Behind the robot's connector panel, the live back of the power socket and the earth bar need a closed housing. The tray around them is open to dust and splashes.

Zero is midway between two M6 bosses on the tray floor, 90 mm apart on a line square to the panel. The panel's inner face is 72 mm from zero. The power socket's centre is 84 mm to one side and 60 mm up. Its body needs an opening of 112 x 35 mm, and its four M4 screws, at ±65 and ±16 mm, come through the panel and need threads. The earth bar, 104 x 12 x 10 mm, shares the two boss screws and goes inside.

The wires leave as one bundle through an M32 x 1.5 gland on the socket's side, away from the bar. There is room for 45 mm toward the bar's side, 180 mm toward the other and 110 mm behind zero. A flat lid and gasket will be cut to your rim. 600 a year.

This is a deep box with local thick places, so I cast it in A356 in sand. Bent sheet would need welded corners and separate threaded pads.

The rim is 140 by 208 mm and stands 96 mm above the bosses, 18.5 mm higher than the socket's opening, so the lid has an unbroken edge to seal on. Walls are 5 mm with 2 degrees of draft.

Two places are thicker. The socket's wall stands proud and is milled flat to meet the panel. It is about 8 mm thick, two diameters of thread for the M4 screws. The gland's pad is also about 8 mm, or five turns of its thread.

Two feet are milled on both faces and are 10 mm thick. The earth bar lies on them, and one pair of screws clamps bar, box and base together. Columns in the four corners take M5 lid screws. The rim is milled for the gasket.

The part in CadQuery (millimetres):

```python
"""Junction box, from the middle of its milled rim: x points to the panel, y toward the earth bar's side and z down into the box.

The brief's zero, midway between the bosses, lies at (0, 68, 96).
"""

import math
import cadquery as cq

STOCK, DRAFT = 3, 2
PITCH = {4: 0.7, 5: 0.8, 32: 1.5}  # the gland's M32 is a fine thread
CLEAR = {6: 6.6}
PLATE_X, PLATE_FOOT = 540, 20
JUNCTION_AT = cq.Vector(465, -206, 126)
JUNCTION_FOOT = 30
JUNCTION_FLOOR = 10
EARTH_BAR_Y = -274
EARTH_BAR_HOLES = [(-45, 0), (45, 0)]
SHEET = 3
POWER_INLET = (190, 70)
POWER_CUTOUT, POWER_SCREWS = (112, 35), (130, 32)  # heavy-duty housing, size 24 B
JUNCTION, JUNCTION_RADIUS = (140, 208), 14
JUNCTION_DEPTH, JUNCTION_WALL = JUNCTION_AT.z - JUNCTION_FOOT, 5
JUNCTION_LID_HOLES = (118, 186)
JUNCTION_INLET = (PLATE_X - SHEET - JUNCTION_AT.x, POWER_INLET[0] + JUNCTION_AT.y, JUNCTION_AT.z - PLATE_FOOT - POWER_INLET[1])
JUNCTION_OUTLET = (-8, -105, 52)
JUNCTION_FEET_Y = JUNCTION_AT.y - EARTH_BAR_Y


def upward(z):
    """A workplane at z that faces -z, out of the open rim."""
    return cq.Workplane(cq.Plane(origin=(0, 0, z), xDir=(1, 0, 0), normal=(0, 0, -1)))


def feet(z):
    """The two feet's centres at z."""
    return cq.Workplane("XY", origin=(0, JUNCTION_FEET_Y, z)).pushPoints(EARTH_BAR_HOLES)


def pad(width, length, radius, height, edge, draft=DRAFT, x=0, y=0):
    """A drafted extrusion from the rim's stock, with a rounded top edge."""
    outline = cq.Sketch().rect(width, length).vertices().fillet(radius)
    return (
        cq.Workplane("XY", origin=(x, y, -STOCK))
        .placeSketch(outline)
        .extrude(height, taper=draft)
        .faces(">Z")
        .edges()
        .fillet(edge)
    )


def bosses(places, d, height):
    """Drafted round bosses whose tops lie at the places."""
    foot = d / 2 + height * math.tan(math.radians(DRAFT))
    boss = cq.Solid.makeCone(d / 2, foot, height, cq.Vector(0, 0, 0), cq.Vector(0, 0, -1))
    return places.eachpoint(lambda loc: boss.moved(loc), True)


def drill(places, d, depth, tapped=False):
    """Drill bits that enter at the places, against the workplane's normal."""
    r, deep, thread = d / 2, depth, []
    if tapped:
        r = round(d - PITCH[d] + 0.01, 1) / 2
        deep = depth + 3 * PITCH[d]
        thread = [(d / 2, -depth), (r, -depth)]
    bit = (
        cq.Workplane("XZ")
        .polyline([(0, 0.5), (d / 2, 0.5), *thread, (r, -deep), (0, -deep - 0.6 * r)])
        .close()
        .revolve(360, (0, 0), (0, 1))
        .val()
    )
    return places.eachpoint(lambda loc: bit.moved(loc), True)


height = JUNCTION_DEPTH + STOCK - 2

room = pad(
    JUNCTION[0] - 2 * JUNCTION_WALL,
    JUNCTION[1] - 2 * JUNCTION_WALL,
    JUNCTION_RADIUS - JUNCTION_WALL,
    height - JUNCTION_WALL,
    3,
)
room = room.cut(bosses(upward(-8).rarray(*JUNCTION_LID_HOLES, 2, 2), 16, height + 8))
floor_bosses = upward(JUNCTION_DEPTH - JUNCTION_FLOOR - STOCK).pushPoints([(x, -JUNCTION_FEET_Y) for x, _ in EARTH_BAR_HOLES])
room = room.cut(bosses(floor_bosses, 20, 10))

box = (
    pad(*JUNCTION, JUNCTION_RADIUS, height, 8)
    .union(pad(24, 154, 4, JUNCTION_INLET[2] + 28, 1, draft=1, x=JUNCTION_INLET[0] - 9, y=JUNCTION_INLET[1]))
    .union(pad(54, 26, 4, JUNCTION_OUTLET[2] + 27, 1, draft=1, x=JUNCTION_OUTLET[0], y=JUNCTION_OUTLET[1] + 10))
    .union(bosses(feet(JUNCTION_DEPTH + STOCK), 22, 8))
    .cut(room)
)

# the milled rim, panel face and gland face
box = box.intersect(
    cq.Workplane("XY", origin=(-100, JUNCTION_OUTLET[1], 0)).box(100 + JUNCTION_INLET[0], 300, 150, centered=False)
)

cutout = cq.Sketch().rect(*POWER_CUTOUT).vertices().fillet(5)
box = box.cut(cq.Workplane("YZ", origin=(JUNCTION_INLET[0] - 12, *JUNCTION_INLET[1:])).placeSketch(cutout).extrude(12))

# seats on both sides of the feet
box = box.cut(feet(JUNCTION_DEPTH).circle(28 / 2).extrude(STOCK + 0.5))
box = box.cut(feet(JUNCTION_DEPTH - JUNCTION_FLOOR - STOCK - 0.5).circle(26 / 2).extrude(STOCK + 0.5))

result = (
    box.cut(drill(upward(0).rarray(*JUNCTION_LID_HOLES, 2, 2), 5, 13, tapped=True), clean=False)
    .cut(drill(feet(JUNCTION_DEPTH), CLEAR[6], JUNCTION_FLOOR + 1), clean=False)
    .cut(drill(cq.Workplane("YZ", origin=JUNCTION_INLET).rarray(*POWER_SCREWS, 2, 2), 4, 11, tapped=True), clean=False)
    .cut(drill(cq.Workplane("XZ", origin=JUNCTION_OUTLET).pushPoints([(0, 0)]), 32, 14, tapped=True), clean=False)
)
```
